After each stop, several times a day, the user lets air into our vacuum pump by hand: one turn of a knob, no tools. The air must enter gently, at about 35 mbar l/s, or it hits the thin blades too hard. Design the screw inside the knob, 1,500 a year.

Measure from the spot face on the aluminium base, 16 mm across. The port is G 1/8 (0.907 mm pitch), threaded 13.5 mm deep, and a drilling leads from its bottom to the pump. In the mouth an O-ring of 10 × 1.5 mm lies in a recess 13.5 mm wide and 1.15 mm deep. Closed, the screw must seal on it.

The plastic knob, 25 mm across and 11 mm high, is moulded round your part. It starts 3 mm above the spot face, because the pump body beside it stands 1 mm proud. It must not pull off.

One turn has to be enough, and the thread gives it: it lifts the collar 0.91 mm, while the O-ring stands only 0.35 mm proud of its recess. The 15.5 mm collar stops on metal, so a strong hand cannot crush the cord.

The rate should not depend on how far somebody turns, so a fixed hole sets it. One 0.5 mm cross hole under the collar passes at most about 40 mbar l/s (0.196 mm² × 0.2 l/s per mm² × 1,013 mbar). The jet contracts, so I expect about 35, still to be tested. From there a 3 mm bore leads out through the tip. It also leaves only 2.6 mm of steel for the thin drill to cross.

The head is 19 mm across and starts at 4.5 mm. The plastic reaches 1.5 mm under it and locks the knob on. That does not stop it slipping round on a smooth rim, so the rim has a straight knurl: 60 grooves at 1 mm pitch, 0.4 mm deep, which the plastic fills. They are cut, not rolled, so the head stays 19 mm across.

Stainless 303 turns well and bears the daily rubbing on the O-ring without a coating.

The part in OpenSCAD (millimetres):

```openscad
// Vent screw.

$fn = 96;

EDGE = 0.3;  // break on turned edges
G18 = 9.73;
CORE = 8.8;  // tap drill
PORT_STUD = 12;
PLUG_COLLAR = 15.5;
KNOB_OFF = 3;
// knurled, inside the knob
VENT_HEAD = 19;
VENT_HEAD_FROM = KNOB_OFF + 1.5;
VENT_HEAD_TO = KNOB_OFF + 8.5;
KNURLS = 60;  // 1 mm apart round the rim
KNURL_DEPTH = 0.4;
NECK = CORE - 0.6;  // thread relief
eps = 0.01;

// Revolves a section of [diameter, z] points.
module turned(section) {
    rotate_extrude()
        polygon([for (q = section) [q[0] / 2, q[1]]]);
}

// The room of a blind hole with its drill point, from z = 0 downward.
module drilled(d, depth) {
    turned([
        [0, -depth - d / 2 * tan(20)],
        [d, -depth],
        [d, eps],
        [0, eps]
    ]);
}

VENT_SCREW = [
    // pipe thread under z = 0, with its relief
    [0, -PORT_STUD],
    [NECK, -PORT_STUD],
    [G18, 0.8 - PORT_STUD],
    [G18, -2.5 - EDGE],
    [G18 - 2 * EDGE, -2.5],
    [NECK, -2.5],
    [NECK, 0],
    // collar
    [PLUG_COLLAR - 2 * EDGE, 0],
    [PLUG_COLLAR, EDGE],
    [PLUG_COLLAR, VENT_HEAD_FROM - 0.5],
    [PLUG_COLLAR + 1, VENT_HEAD_FROM],
    // head
    [VENT_HEAD - 2 * EDGE, VENT_HEAD_FROM],
    [VENT_HEAD, VENT_HEAD_FROM + EDGE],
    [VENT_HEAD, VENT_HEAD_TO - EDGE],
    [VENT_HEAD - 2 * EDGE, VENT_HEAD_TO],
    [0, VENT_HEAD_TO]
];

// once the collar is off its O-ring, this throttle lets in 35 mbar l/s, which spares the blades
VENT_BORE = 3;
VENT_CROSS = 0.5;
VENT_CROSS_AT = -1.3;

difference() {
    turned(VENT_SCREW);
    translate([0, 0, -PORT_STUD])
        rotate([180, 0, 0])
            drilled(VENT_BORE, PORT_STUD);
    translate([0, 0, VENT_CROSS_AT])
        rotate([-90, 0, 0])
            cylinder(d = VENT_CROSS, h = G18);
    // straight knurl, which keeps the knob from slipping round
    for (k = [0 : KNURLS - 1])
        rotate([0, 0, 360 * k / KNURLS])
            translate([VENT_HEAD / 2 - KNURL_DEPTH, 0, VENT_HEAD_FROM - eps])
                rotate([0, 0, -45])
                    cube([1, 1, VENT_HEAD_TO - VENT_HEAD_FROM + 2 * eps]);
}
```
